Design the lower terminal conductor of a breaker pole, 40,000 a year, which takes 700 A from the heater of the overload trip to a cable lug or a 50 mm wide bar end, in a pole that may lose 70 W in all. With the M12 terminal bolt's axis on the front of the case's platform as datum, the heater, 39 mm wide, lies flush in the platform from 15 mm above the bolt upward, two 4.2 mm screws pass through both parts 24.5 mm above and 13 mm to each side, and the bimetal stands 36 mm above; the chamber is 57 mm wide and the case ends 13 mm below.

This strap should add almost no heat, because the heater beside it has to give its heat within the pole's 70 W. I use copper, 50 mm wide to match the bar end and 5 mm thick. That gives 700 / 250 = 2.8 A/mm², and 32 mm of it loses 0.0178 x 0.032 / 250 x 700² = 1.1 W.

It is a flat plate 45 mm long, since the heater lies directly behind it and no bend is needed. It overlaps the heater by 17 mm. Less the two screw holes, the joint has about 620 mm², or 1.1 A/mm², and it stops 4 mm short of the bimetal.

The bolt hole is 13 mm, and the screw holes of 5 mm let the same two screws clamp strap and heater to the case, so the brazed joint does not carry the pull of the cables alone.

The plate is pierced and blanked in one die, with corners of 2.5 mm radius. Silver plating follows the brazing and keeps the terminal's contact face from oxidising.

CAD program (FreeCAD, mm):

```python
"""Load strap. x runs across the pole, y upward and z toward the front; the brief's datum, the bolt's axis on the platform's front, is at (0, -151, 28)."""

import FreeCAD as App
import Part
from FreeCAD import Vector

SIDES = (-1, 1)
BODY_END = 164
COPPER = 5
STRAP_W = 50
PAD = 28
PAD_TOP = PAD + COPPER
BOLT_U, STRAP_SCREW_X, STRAP_SCREW_U = 151, 13, 126.5
BOLT_HOLE = 13
HEATER_U = (-136, -60)
HEATER_LAP = 17


def bore(diameter, points, d0, d1):
    return [Part.makeCylinder(diameter / 2, d1 - d0, Vector(x, y, d0)) for x, y in points]


def strap_screws(e):
    return [(s * STRAP_SCREW_X, e * STRAP_SCREW_U) for s in SIDES]


def terminal_holes(e):
    """The pad takes an M12 lug or, by its first hole, a DIN 43673 bar end 50 wide."""
    return bore(BOLT_HOLE, [(0, e * BOLT_U)], PAD, PAD_TOP) + bore(5, strap_screws(e), PAD, PAD_TOP)


strap = Part.makeBox(
    STRAP_W,
    HEATER_U[0] + HEATER_LAP + BODY_END,
    COPPER,
    Vector(-STRAP_W / 2, -BODY_END, PAD),
)
corners = [e for e in strap.Edges if e.BoundBox.ZLength > COPPER / 2]
strap = strap.makeFillet(COPPER / 2, corners)
strap = strap.cut(terminal_holes(-1))

result = strap
Part.show(result)
```
